- Closes the drive end of an outdoor generator and carries its front bearing. 1,500 a year.
- Datum: shaft axis; x = 0 is the cover's outer flat face, +x points inward.
- Housing: end face at x = 10, 200 across, bore 159; eight M8 threads on a 176 circle, the first 22.5° from horizontal.
- Bearing 80 × 18 at x = 2 to 20, free to slide. In front of it, a shim and wave washer need 4.5 mm.
- Shaft seal 47 × 4, fitted from outside, at x = −9.5 to −5.5.
- The turbine's hub turns from x = −12 outward.
- A foot of 6 mm plate lies on x = 0, at least 54 mm from the axis, under the four lower screws.
- Live coils fill radii 52 to 68 at x = 9.5, widening evenly to 74 at x = 18.5; keep 5 mm away.
- Loads: 1.2 kN radial at the bearing, 160 N axial, 57 N m into the foot.
- Rain, dust, −25 to 40 °C; housing at 93 °C.

The bearing must run true to the housing, so the 4 mm long spigot, 0.04 under the 159 bore, and the 80 mm seat are turned in one chucking. The blank is a gravity die casting in A356, with 3° of draft inside.

The seat runs from x = −2.5 to 22, which takes shim, washer and bearing in one bore. Part of it sits in an 11 mm boss, which stops 1 mm short of the turbine's hub and fades into the flat face about 54 mm out, where the foot begins. The web is 4 mm thick and so leaves 5.5 mm to the coils.

The bearing hub is 92 across, stepped to 90 over its last 6 mm, where the lathe grips it. At 1.2 kN the seat sees 1,200 / (80 × 18) = 0.8 MPa.

The rim is 10 mm thick. Its four upper screw holes are counterbored 7 deep; the lower four stay flat for the foot.

The part in build123d (millimetres):

```python
"""Front cover. Its z is the brief's x, and its y points up."""

import math
from build123d import *

BODY_D = 200
FRONT_RIM = 10
LEAD_IN = 0.7
SCREW_HOLE = 9
SCREW_CIRCLE = 176
SCREWS = 8
SCREW_START = 180 / SCREWS
SCREW_ANGLES = [SCREW_START + k * 360 / SCREWS for k in range(SCREWS)]
UPPER = SCREW_ANGLES[:SCREWS // 2]
COUNTERBORE_D, COUNTERBORE_DEPTH = 15, 7
FRONT_SEAT_D = 159  # the housing's bore, which the spigot enters
BOSS_H, BOSS_TOP_D, BOSS_BASE_D = 11, 76, 94
BOSS_EDGE_R, BOSS_BLEND_R = 2, 15
RIM_R = 1
WEB_T = 4
SPIGOT_L, SPIGOT_BORE, SPIGOT_PLAY = 4, 156, 0.04  # the film of sealant on each joint face is left off
CAST_R = 3
CAST_DRAFT = 3
FRONT_HUB_D, FRONT_HUB_END = 92, 22
CHUCK_STEP, CHUCK_L, CHUCK_R = 1, 6, 0.8  # what stays on the hub of the turned band that the lathe grips
FRONT_BEARING = (40, 52.8, 80, 18)  # ISO 15 size 6208; it slides in its seat against the wave washer
SEAT_CORNER_R = 0.4
FRONT_BEARING_X = 2
WAVE_H = 3.5
SHIM_T = 1
SHIM_X, SHIM_CORNER_R = FRONT_BEARING_X - WAVE_H - SHIM_T, 0.2
SEAL_OD, SEAL_W, SEAL_X = 47, 4, -9.5
SEAL_MOUTH = 0.5
SEAL_MOUTH_L = 1.4
SEAL_STOP_D = 43


def polar(r, angle):
    return r * math.cos(math.radians(angle)), r * math.sin(math.radians(angle))


def lean(height):
    """How far a cast wall of that height stands off the square."""
    return height * math.tan(math.radians(CAST_DRAFT))


def outline(corners, plane=Plane.XY):
    """A closed outline through (u, v) or (u, v, corner radius)."""
    with BuildSketch(plane) as sketch:
        with BuildLine():
            Polyline(*[corner[:2] for corner in corners], close=True)
        make_face()
        for u, v, radius in (corner for corner in corners if len(corner) == 3):
            fillet(sketch.vertices().sort_by_distance((u, v, 0))[0], radius)
    return sketch.sketch


def half_section(*corners):
    """The section of a round piece, through (r, z) or (r, z, corner radius)."""
    return outline(corners, Plane.XZ)


def cast_trough(lip, web, hub_d, hub_end):
    """The inside of a cover as cast, from the spigot's end across the web to the hub's root."""
    return [(SPIGOT_BORE / 2, lip), (SPIGOT_BORE / 2 - lean(abs(lip - web)), web, CAST_R), (hub_d / 2 + lean(abs(hub_end - web)), web, CAST_R)]


def chuck_band(hub_d, hub_end):
    """From the hub's cast wall over its turned band to its end."""
    r, shoulder = hub_d / 2 - CHUCK_STEP, hub_end - math.copysign(CHUCK_L, hub_end)
    return [(hub_d / 2 + lean(CHUCK_L), shoulder), (r, shoulder, CHUCK_R), (r, hub_end)]


spigot, seat, seal = (FRONT_SEAT_D - SPIGOT_PLAY) / 2, FRONT_BEARING[2] / 2, SEAL_OD / 2
lip = FRONT_RIM + SPIGOT_L
with BuildPart() as cover:
    # Boss, rim, spigot, web and bearing hub
    revolve(half_section((0, -BOSS_H), (BOSS_TOP_D / 2, -BOSS_H, BOSS_EDGE_R), (BOSS_BASE_D / 2, 0, BOSS_BLEND_R), (BODY_D / 2, 0, RIM_R),
                         (BODY_D / 2, FRONT_RIM - LEAD_IN), (BODY_D / 2 - LEAD_IN, FRONT_RIM), (spigot, FRONT_RIM, SEAT_CORNER_R),
                         (spigot, lip - LEAD_IN), (spigot - LEAD_IN, lip), *cast_trough(lip, WEB_T, FRONT_HUB_D, FRONT_HUB_END),
                         *chuck_band(FRONT_HUB_D, FRONT_HUB_END), (0, FRONT_HUB_END)), Axis.Z)
    # Seal seat H8 from outside, bearing seat H7 from inside
    revolve(half_section((0, -BOSS_H), (seal + SEAL_MOUTH, -BOSS_H), (seal, SEAL_MOUTH_L - BOSS_H), (seal, SEAL_X + SEAL_W),
                         (SEAL_STOP_D / 2, SEAL_X + SEAL_W), (SEAL_STOP_D / 2, SHIM_X), (seat, SHIM_X, SHIM_CORNER_R),
                         (seat, FRONT_HUB_END - LEAD_IN), (seat + LEAD_IN, FRONT_HUB_END), (0, FRONT_HUB_END)), Axis.Z, mode=Mode.SUBTRACT)
    with PolarLocations(SCREW_CIRCLE / 2, SCREWS, SCREW_START):
        Hole(SCREW_HOLE / 2)
    with BuildSketch():
        with Locations(*[polar(SCREW_CIRCLE / 2, angle) for angle in UPPER]):
            Circle(COUNTERBORE_D / 2)
    extrude(amount=COUNTERBORE_DEPTH, mode=Mode.SUBTRACT)

result = cover.part
```
